A plasma etcher's 1 kV bias supply needs a front panel for a JIS 480 mm rack, in a space 200 mm high between other panels, 12 a year. From its centre (x right, y up) the rack's M5 threads are at ±232.5, ±75; two meters with 100 x 80 bezels and catches for a 3 mm edge sit at -78 and 82, 41; M8 bushes hold dials at -78 and 82, -46, lamps at -158, -14, 18 and 162, 34, and a button at 162, -43; a breaker with a 36 mm square front and M3 threads 19 x 48 apart is at -158, -38, and an M3 earth screw at 2, -85. Grips with M4 threads 120 apart stand upright at x ±205 to draw the unit out, and a 436 wide steel chassis joins the back, but runners carry its weight.

The runners bear the unit, so the panel holds its controls, keeps the unit in the rack and takes the pull on the grips. A flat sheet does that. I choose 3 mm DC01, because the meters' catches need that thickness, and it also gives the M3 earth screw six turns of thread. Steel lets the chassis be welded to the back.

It is 480 x 199, which leaves 1 mm to the next panel so that each unit slides out alone.

The laser cuts all openings in one setting, so they keep their places to each other. The meters' cut-outs are 97 x 77, and the bezels hide their edges by 1.5 all round. The breaker's window is 36.6 square, 0.3 larger on each side than the front that shows through it. The seven M8 bushes get 8.2 holes. The four rack holes are 6.6, so the M5 screws have 0.8 of play to find the threads in the rack.

The model, in build123d:

```python
"""Bias panel."""

from build123d import *

ORIGIN, DOWN = Location(), Rot(180, 0, 0)
FRONT = Rot(90, 0, 0)
BOTH = (-1, 1)


def ring_of(at, circle, count, start=0):
    return [at * Rot(0, 0, start + 360 * k / count) * Pos(circle / 2, 0, 0) for k in range(count)]


def corners_of(at, wide, high):
    return [at * Pos(i * wide / 2, j * high / 2, 0) for j in BOTH for i in BOTH]


def behind(places, z):
    return [at * Pos(0, 0, -z) * DOWN for at in places]


def within(at, places):
    """The places as the piece that stands at `at` sees them."""
    return [at.inverse() * place for place in places]


def middle(span):
    return (span[0] + span[1]) / 2


def length(span):
    return span[1] - span[0]


CLEAR = {3: 3.4, 4: 4.5, 5: 5.5, 6: 6.6, 8: 9, 10: 11}
THICK = 3
SEAM = 1
METER_SIZE = (100, 80)
BIAS_BREAKER_SIZE, MAIN_BREAKER_SIZE, BRANCH_BREAKER_SIZE = (36, 36), (74, 80), (38, 60)
BEZEL_LAP = 1.5
RACK_X, RACK_Y, RACK_W, RACK_HOLES, RACK_PITCH = 300, 85, 480, 465, 50
RACK_Z = {"drive": (770, 870), "timer": (620, 770), "bias": (420, 620), "power": (220, 420)}
RACK = {unit: Pos(RACK_X, RACK_Y, middle(z)) * FRONT for unit, z in RACK_Z.items()}
RACK_SCREWS = [screw for unit, at in RACK.items() for screw in corners_of(at, RACK_HOLES, length(RACK_Z[unit]) - RACK_PITCH)]
GRIP_SPAN, GRIP_PITCH = 410, {"drive": 64, "timer": 100, "bias": 120, "power": 120}
GRIPS = {unit: ring_of(at, GRIP_SPAN, 2) for unit, at in RACK.items()}
GRIP_SCREWS = {unit: [screw for at in GRIPS[unit] for screw in behind(ring_of(at, GRIP_PITCH[unit], 2, 90), THICK)] for unit in RACK}


def on_rack(x, z):
    return Pos(x, RACK_Y, z) * FRONT


METER_X = (222, 382)
METERS, DIALS = [on_rack(x, 561) for x in METER_X], [on_rack(270, 822), *(on_rack(x, 474) for x in METER_X)]
PILOT_LAMPS = [on_rack(x, 554) for x in (142, 286, 318, 462)]
BIAS_BREAKER, BIAS_BUTTON, EARTH_SCREW = on_rack(142, 482), on_rack(462, 477), on_rack(302, 435)
MAIN_BREAKER = on_rack(148, 304)
BRANCH_BREAKERS = [on_rack(228 + 39 * k, 304) for k in range(7)]
POLE_PITCH, BREAKER_PLAY = 19, 0.6
BREAKERS = {  # places, the boss that shows through the panel, its rise, thread and places of the screws
    "Bias breaker": ([BIAS_BREAKER], BIAS_BREAKER_SIZE, 2, 3, corners_of(ORIGIN, POLE_PITCH, 48)),
    "Main breaker": ([MAIN_BREAKER], MAIN_BREAKER_SIZE, 4, 4, corners_of(ORIGIN, 25, 111)[1:3]),
    "Branch breaker": (BRANCH_BREAKERS, BRANCH_BREAKER_SIZE, 2, 3, corners_of(ORIGIN, POLE_PITCH, 71))}
BREAKER_SCREWS = {name: [at * hole for at in places for hole in holes] for name, (places, *_, holes) in BREAKERS.items()}
CUT = Mode.SUBTRACT
HANGING = (Align.CENTER, Align.CENTER, Align.MAX)


def about(size):
    return (-size / 2, size / 2)


def block(xs, ys, zs, at=ORIGIN, mode=Mode.ADD):
    with Locations(at * Pos(middle(xs), middle(ys), middle(zs))):
        Box(abs(length(xs)), abs(length(ys)), abs(length(zs)), mode=mode)


def slab(wide, high, zs, radius=0, at=ORIGIN, mode=Mode.ADD):
    with BuildSketch(Plane(at).offset(zs[0]), mode=Mode.PRIVATE) as outline:
        RectangleRounded(wide, high, radius) if radius else Rectangle(wide, high)
    extrude(outline.sketch, length(zs), mode=mode)


def drill(places, d, depth):
    """Holes from each place down its own z axis."""
    with Locations(*places):
        Cylinder(d / 2, depth, align=HANGING, mode=CUT)


def cut_outs(places, size):
    with Locations(*places):
        Box(size[0] - 2 * BEZEL_LAP, size[1] - 2 * BEZEL_LAP, THICK, align=HANGING, mode=CUT)


def make_control_plate(at, size, t, holes, units):
    """A flat plate with its face on z = 0; holes: (places, diameter); units: (places, bezel)."""
    with BuildPart() as plate:
        slab(*size, (-t, 0), 2)
        for places, d in holes:
            drill(within(at, places), d, t)
        for places, bezel in units:
            cut_outs(within(at, places), bezel)
    return plate.part


unit = "bias"
holes = [([*DIALS[1:], *PILOT_LAMPS, BIAS_BUTTON], 8.2), ([EARTH_SCREW], 3)]
units = [(METERS, METER_SIZE)]
breakers = ["Bias breaker"]

holes = [(RACK_SCREWS, CLEAR[6]), (GRIP_SCREWS[unit], CLEAR[4]), *holes]
with BuildPart() as panel:
    add(make_control_plate(RACK[unit], (RACK_W, length(RACK_Z[unit]) - SEAM), THICK, holes, units))
    for name in breakers:
        places, boss, _, thread, _ = BREAKERS[name]
        wide, high = (size + BREAKER_PLAY for size in boss)
        row = places[-1].position.X - places[0].position.X
        block((-wide / 2, row + wide / 2), about(high), (-THICK, 0), RACK[unit].inverse() * places[0], CUT)
        drill(within(RACK[unit], BREAKER_SCREWS[name]), CLEAR[thread], THICK)

result = panel.part
```
